We need 400 short shafts a year to carry a robot wrist's drive from a coupling in a dry motor space into an oil-filled gear room, at up to 4,100 rpm and 9.8 N m peak. Measured from the gear-side face of its only bearing, a double-row angular-contact one of 15 × 32 × 13 mm, a 26-tooth module 1 pinion (14 mm bore, 26.5 mm long, 5 mm keyway) lies on the gear side with its teeth on the outer 12.5 mm. On the other side a lip seal for a 17 mm shaft fills 14 to 21 mm, and a clamp hub with a 12 mm bore fills 27 to 39 mm.

One bearing carries everything, so the pinion hangs free and bends the shaft. At peak the tooth force is 9.8 N m / 13 mm / cos 20° = 800 N. At the inner end of the key seat, 17 mm from the teeth's middle, the 11 mm of depth left there sees about 105 MPa of bending and 38 MPa of shear from the torque, together about 124 MPa. Quenched and tempered 42CrMo4 bears that easily, and its seal track can be hardened.

The steps fall from 17 mm to both ends, so each part slides on from its own side. The 17 mm shoulder stops the bearing's inner ring. An M5 thread in the 14 mm end takes a screw that clamps pinion and ring against that shoulder. The shaft ends 0.5 mm inside the pinion, so the screw's washer presses on the pinion and not on the shaft. The ring's 15 mm seat is 12.5 mm long, and the 14 mm end runs 0.5 mm into the bearing. A ring may be up to 0.12 mm narrower than its 13 mm, so on a 13 mm seat the pinion would land on the seat's end first and leave the ring loose. Here even the narrowest ring stands 0.38 mm over the seat's end.

The key seat is 20 mm long and 3 mm deep. The seal track is ground. Toward the 12 mm end it runs out in a smooth 20° cone down to 14.9 mm, 2.9 mm long, which leads the seal's lip on and stays 2.6 mm clear of the seal. A 0.3 mm chamfer would go down to 16.4 mm only, and the free lip, about 1 mm smaller than the shaft, would catch on the step when the 12 mm end is pushed through. The 12 mm end is plain for the clamp hub.

CAD program (FreeCAD, mm):

```python
"""Drive shaft. The bearing's gear-side face lies at z = -4; the pinion's end points to -z and the clamp hub's to +z."""

import math
import FreeCAD as App
import Part
from FreeCAD import Vector

PITCH = 0.8  # M5
WRIST_MOTOR_SHAFT, WRIST_MOTOR_REACH, WRIST_MOTOR_SHOULDER = 14, 30, 4


def spun(points):
    """Revolves corners (radius, z) about the z axis."""
    corners = [Vector(r, 0, z) for r, z in points]
    area = Part.Face(Part.makePolygon(corners + corners[:1]))
    return area.revolve(Vector(0, 0, 0), Vector(0, 0, 1), 360)


# The 15 mm seat stops 0.5 short of the bearing's face, so that the pinion clamps the ring; the cone leads the seal's lip onto its track
start, top = -WRIST_MOTOR_REACH, 34.5
r = WRIST_MOTOR_SHAFT / 2
seat = 0.5 - WRIST_MOTOR_SHOULDER
lead = 0.3
shaft = spun([
    (0, start),
    (r - lead, start), (r, start + lead), (r, seat),
    (15 / 2, seat), (15 / 2, 9),
    (17 / 2 - lead, 9), (17 / 2, 9 + lead), (17 / 2, 19.6),
    (17 / 2 - (22.5 - 19.6) * math.tan(math.radians(20)), 22.5),
    (12 / 2, 22.5), (12 / 2, top - lead), (12 / 2 - lead, top),
    (0, top),
])

# end screw
d, depth = 5, 12
pilot = d - PITCH
deep = depth + 3 * PITCH
end_screw = spun([
    (0, start), (d / 2, start), (d / 2, start + depth),
    (pilot / 2, start + depth), (pilot / 2, start + deep),
    (0, start + deep + pilot / 2 * math.tan(math.radians(20))),
])

# key seat, open towards +x
key_length, key_width, key_depth, key_z = 20, 5, 3, -17
x, w = r - key_depth, key_width / 2
low, high = key_z - key_length / 2, key_z + key_length / 2
slot = Part.Wire([
    Part.LineSegment(Vector(x, w, low + w), Vector(x, w, high - w)).toShape(),
    Part.Arc(Vector(x, w, high - w), Vector(x, 0, high), Vector(x, -w, high - w)).toShape(),
    Part.LineSegment(Vector(x, -w, high - w), Vector(x, -w, low + w)).toShape(),
    Part.Arc(Vector(x, -w, low + w), Vector(x, 0, low), Vector(x, w, low + w)).toShape(),
])
key_seat = Part.Face(slot).extrude(Vector(key_depth + 1, 0, 0))

result = shaft.cut(end_screw).cut(key_seat)
Part.show(result)
```
